Two crossed roller bearings carry a hollow shaft in a robot's wrist, and this part keeps their inner rings apart.

- Shaft: 70 mm across.
- Gap between the inner rings' facing sides: 36.0 mm, of which a 0.3 mm shim takes its share at one end.
- The inner rings' side faces reach out to 75 mm across; the outer rings begin at 80.5.
- Around the gap turns another sleeve, 83 mm in bore, at a different speed.
- The stack is clamped endwise with up to 66 kN.
- The ends must be parallel, since any error tilts the bearings.
- Grease all round. 300 a year.

Length is what matters here: 35.7 mm, with both ends square. The piece is turned slightly long from hollow C45 bar, which wastes little, and then ground to length.

The wall follows from the clamp force and the bearings. With a bore of 70.1 the spacer slides over the shaft. At 76 mm outside it covers the inner rings' faces, stays 2 mm clear of the outer rings and leaves 3.5 mm to the sleeve that turns round it. The section is 677 mm², so 66 kN gives 97 MPa, and about 150 on the chamfered ends. C45 takes that without hardening.

All edges are chamfered 0.5 mm, so no burr gets under a ring and the spacer starts easily onto the shaft.

The model, in build123d:

```python
"""Sleeve spacer."""

from math import atan2, cos, degrees, radians, sin
from build123d import *

def polar(radius, angle, centre=(0, 0)):
    return centre[0] + radius * cos(radians(angle)), centre[1] + radius * sin(radians(angle))


def polygon(points):
    return Face(Wire.make_polygon([tuple(p) for p in points]))


def chamfered(profile):
    """The points of a turned section; a corner (radius, z, size) is chamfered."""
    points = []
    for before, here, after in zip(profile[-1:] + profile, profile, profile[1:] + profile[:1]):
        if len(here) == 2:
            points.append(here)
        else:
            points += [polar(here[2], degrees(atan2(p[1] - here[1], p[0] - here[0])), here) for p in (before, after)]
    return points


def section(profile):
    return Plane.XZ * polygon(chamfered(profile))


def ring(bore, outside, z0, z1, edge=0):
    return [(*p, edge) if edge and p[0] else p for p in ((bore / 2, z0), (outside / 2, z0), (outside / 2, z1), (bore / 2, z1))]


RACE = 8
ROLL_BEARING, MIDDLE_BEARING, SMALL_BEARING, SLANT_BEARING, FLANGE_BEARING = ((d, d + 2 * RACE, RACE) for d in (140, 100, 70, 150, 80))
SHIM = 0.3
SMALL_RACES = (-106, -62)
SLEEVE_SPACER = ring(SMALL_BEARING[0] + 0.1, 76, SMALL_RACES[0] + RACE + SHIM, SMALL_RACES[1], 0.5)

with BuildPart() as spacer:
    revolve(section(SLEEVE_SPACER), Axis.Z)

result = spacer.part
```
